Each folding arm of a microphone array is built on one of these. Datum: the arm's hinge pin, with distances measured along the arm.

- Inner end: a plastic clevis with a 1/2-20 UNF thread. Its boss ends at 48 mm, and 22 mm of thread should be engaged.
- At 88 mm: a clamp 22 mm long with a 12.9 mm bore, pulled by a strut. An M4 set screw comes up from below, and the clamp must neither slide nor turn.
- At 210 mm: a block 26 mm long with the same bore, which carries the microphone. An M3 nylon screw from below holds it, reaching 8 mm into this part.

With a board fitted, the microphone end weighs 52 g, at 218 mm. If somebody holds that end while the drive pulls, the bending reaches 2.5 N m at the clamp. Three a year, used indoors.

The clevis thread and both bores call for a 12.7 mm round, so I use ABS bar at full diameter, turned to length. It runs from 26 mm, for the 22 mm of engagement, to 227 mm, just past the block. That makes 201 mm.

Under the microphone's own weight it droops 0.51 × 130³ / (3 × 2,200 × 1,277) = 0.13 mm beyond the clamp, which is negligible.

Friction from a set screw would let the clamp creep, so the screw stands in a pocket. An 8 mm long flat, 0.6 mm deep, is milled underneath at 88 mm, with a 4.2 mm hole in it to 2.5 mm below the rod's surface. The section left there has a modulus of about 160 mm³, so 2.5 N m gives some 16 MPa, which ABS carries.

At 210 mm an M3 thread goes right through, so the nylon screw can't bottom.

CAD program (build123d, mm):

```python
"""Arm rod, along Z from its inner end, which lies 26 mm out from the hinge pin; +X is its underside.

ROOT_R, CLAMP_R and POD_R count from the array's middle axis, 52 mm inward of the pin.
"""

from build123d import *

LEAD_IN = 0.5  # chamfer on the rod's ends
ROOT_R = 52
CLEVIS_L = 48
ROD_D = 12.7
ARM_ROD_L = 201
ROD_ENGAGED = 22
FLAT_L = 8
FLAT_DEPTH = 0.6
POCKET_D, POCKET_DEPTH = 4.2, 2.5  # the clamp's screw stands in the arm rod, so neither can slide or turn
ARM_ROD_R = ROOT_R + CLEVIS_L - ROD_ENGAGED
CLAMP_R = 140
POD_R = 270
BLOCK_INSET = 8
ARM_ROD_HOLES = [(POD_R - BLOCK_INSET - ARM_ROD_R, 3)]
UP = (Align.CENTER, Align.CENTER, Align.MIN)


def bore(at, way, d, depth, lead_in=0.0):
    """A flat-bottomed hole from a point on a face, with a 45 degree lead-in."""
    with Locations(Plane(at, z_dir=way)):
        Cylinder(d / 2, depth, align=UP, mode=Mode.SUBTRACT)
        if lead_in:
            Cone(d / 2 + lead_in, d / 2, lead_in, align=UP, mode=Mode.SUBTRACT)


def rod(d, length):
    with BuildPart() as bar:
        Cylinder(d / 2, length, align=UP)
        chamfer(bar.edges().filter_by(GeomType.CIRCLE), LEAD_IN)
    return bar.part


def tapped_rod(d, length, holes):
    """With threads right through along X: (distance from the inner end, size)."""
    with BuildPart() as bar:
        add(rod(d, length))
        for z, size in holes:
            bore((d / 2, 0, z), (-1, 0, 0), size, d)
    return bar.part


with BuildPart() as arm:
    add(tapped_rod(ROD_D, ARM_ROD_L, ARM_ROD_HOLES))
    seat = (ROD_D / 2, 0, CLAMP_R - ARM_ROD_R)
    with Locations(seat):  # spot face and pocket for the clamp's screw
        Box(2 * FLAT_DEPTH, ROD_D, FLAT_L, mode=Mode.SUBTRACT)
    bore(seat, (-1, 0, 0), POCKET_D, POCKET_DEPTH)

result = arm.part
```
